For the minus end of one AA cell we need a sprung contact that also takes the black lead.

It lies on the inside of a plastic end wall. A 2.4 mm eyelet on the cell's axis clamps it there; the eyelet's 3.8 mm head and the tool behind it come in through the contact from the cell's side. The lead leaves by a 2.2 mm hole in the same wall, 4.55 mm to the side of the cell's axis and 5.5 mm below it, and is soldered on close to that hole.

Between this wall and the opposite contact there are 53 mm. Cells are 49.2 to 50.5 mm long, and the bay is 14.7 mm wide. Aim for about 3 N on the cell. The current reaches 1.2 A. Indoor use; one per product, 20,000 a year.

One piece of 0.5 mm spring wire can be solder tail, clamping loop and spring. It is coiled to shape, then nickel plated for contact and soldering.

The wire starts as a straight tail, 6.4 mm long, that ends about 0.6 mm from the middle of the lead hole. It then loops round the eyelet with a 2.5 mm eye and widens into a cone of four turns. The coil radius falls from 3.9 to 2.5 mm, and the small end still leaves 4.1 mm clear for the eyelet's head.

Free, the spring stands about 9.6 mm high. The cells press it to between 3.8 and 2.5 mm, and the cone lets its turns sink partly into each other. Its rate is about 0.54 N/mm, so the force is 3.1 to 3.8 N, with roughly 670 MPa of shear in the wire.

The widening turn has to cross over the wire's own tail, so it rises at 4 mm per turn. That parts the centre lines by 0.54 mm, and the 0.5 mm wire just clears itself. A rise of 3 mm per turn parts them by only 0.41 mm, 0.09 mm too little.

Steel is a modest conductor: about 100 mm of this wire has 0.1 ohm, which loses 0.12 V at 1.2 A. I accept that for the spring force.

The model, in CadQuery:

```python
"""Cell spring. Minus contact: its tail takes the black lead.

z = 0 is the inside of the end wall, and z runs along the cell's axis toward the cell.
The tail is drawn along -y; in place the spring is turned about z until the tail ends at the lead hole.
"""

import math
import cadquery as cq

RIVET_PLAY = 0.1
HOLDER_HEIGHT = 13.2
EYELET_D = 2.4
# The rise, per turn, lifts the widening turn clear over the tail
WIRE_D, SPRING_RADII, SPRING_PITCH, SPRING_RISE, SPRING_TAIL = 0.5, (3.9, 3.7, 3.5, 3.3, 3.1, 2.9, 2.7, 2.5), 2, 4, 6.4


def polar(r, degrees):
    return (r * math.cos(math.radians(degrees)), r * math.sin(math.radians(degrees)))


LOOP_R = (EYELET_D + WIRE_D + RIVET_PLAY) / 2
SPIRAL_R = (LOOP_R + SPRING_RADII[0]) / 2
COILS = [(LOOP_R, 150, 0), (SPIRAL_R, 80, 0), (SPIRAL_R, 100, SPRING_RISE), *[(r, 180, SPRING_PITCH) for r in SPRING_RADII]]
CELL_SPRING = dict(start=(LOOP_R, -SPRING_TAIL, WIRE_D / 2), heading=90, moves=[(0, SPRING_TAIL, 0), *COILS])


def wound(start, heading, moves):
    """Wire that is led from start, turning left and rising along z."""
    points = [cq.Vector(start)]
    for radius, amount, pitch in moves:
        at = points[-1]
        if radius:
            centre, steps = at + cq.Vector(*polar(radius, heading + 90)), round(amount / 25)
            turns = [amount * (k + 1) / steps for k in range(steps)]
            points += [centre + cq.Vector(*polar(radius, heading - 90 + turn), pitch * turn / 360) for turn in turns]
            heading += amount
        else:
            points += [at + cq.Vector(*polar(amount * (k + 1) / round(amount), heading)) for k in range(round(amount))]
    path = cq.Workplane("XY").spline(points)
    return (
        cq.Workplane(cq.Plane(origin=points[0], normal=path.val().tangentAt(0)))
        .circle(WIRE_D / 2)
        .sweep(path, auxSpine=path.translate((0, 0, HOLDER_HEIGHT)))
    )


result = wound(**CELL_SPRING)
```
